A knee damper's oil swells when warm, and its rod takes up room as it enters. A free piston, backed by a spring, has to absorb both. Distances run down from the reservoir's closed end.

- Reservoir: 20 mm bore in aluminium, 20 mm deep to the rim of the base. From 17.3 mm down it widens to 21 mm, for the base's thread.
- With the knee straight and the oil at room temperature, the piston needs at least 1.4 mm of travel upward and 8.3 mm downward.
- The spring stands in a pocket 8 mm below that rim. It is 14.5 mm across and gives 78 N at 24 mm of length, which is to be its length in that position. It must never be shorter than 15 mm.
- Oil above, air shut in below; a 17 x 1.5 O-ring seals between them. The oil is at 2.5 bar with the knee straight, and at some 7 bar with the piston down on the rim, where the spring gives 169 N and the air is squeezed too.
- It moves 5.6 mm at each full bend and must not jam.
- Yearly need: 1,000.

Of the 20 mm between closed end and rim, travel takes 9.7 mm. A body 9 mm long fits, with 1.3 mm in reserve.

The spring needs more length than that leaves, so it goes inside. A 15 mm pocket, 7.5 mm deep, puts its seat 4 mm below the closed end, where the spring is 24 mm long. With the piston down on the rim, 15.5 mm remain.

The roof is 1.5 mm thick, ample at 7 bar: over the 15 mm pocket that makes 22 MPa at most. The O-ring lies in a groove 2 mm wide with a 17.5 mm root, which leaves 1.25 mm of wall to the pocket. Down on the rim, the groove is still 1.8 mm inside the 20 mm bore. The outside is 19.92 mm: 0.08 mm of play over the 5.8 mm that are then still guided lets the piston tilt by 0.8 degrees at most. At a friction of 0.2 only a push 14 mm off centre could jam it, and the spring reaches out 7 mm. It is turned from free-cutting brass, which slides on aluminium without galling.

The model, in CadQuery:

```python
"""Reservoir piston, where it stands with the knee straight.

z runs up from the damper's lower pivot: the reservoir's closed end is at z = 41, the rim of the base at z = 21.
"""

import cadquery as cq


def barrel(d, z0, z1, edge=0.3):
    """The profile of a plain round with both ends chamfered."""
    return [(d / 2 - edge, z0), (d / 2, z0 + abs(edge)), (d / 2, z1 - abs(edge)), (d / 2 - edge, z1)]


RESERVOIR_D = 20
FLOAT_END, FLOAT_SEAT, FLOAT_TOP, POCKET_D = 29.5, 37, 38.5, 15  # travel: 5.6 for the rod, 2.7 for oil at 80 C; upward 1.4 at -10 C and 1.1 in reserve
FLOAT_OUTSIDE = barrel(RESERVOIR_D - 0.08, FLOAT_END, FLOAT_TOP, 0.5)
FLOAT_INSIDE = [(POCKET_D / 2, FLOAT_END), (POCKET_D / 2, FLOAT_SEAT), (0, FLOAT_SEAT), (0, FLOAT_TOP)]
FLOAT_GROOVE = (34, 2, 17.5)

z, width, root = FLOAT_GROOVE
groove = cq.Workplane("XY", origin=(0, 0, z)).circle(root / 2 + 6).circle(root / 2).extrude(width)

result = (
    cq.Workplane("XZ")
    .polyline(FLOAT_OUTSIDE + FLOAT_INSIDE[::-1])
    .close()
    .revolve(360, (0, 0, 0), (0, 1, 0))
    .cut(groove)
)
```
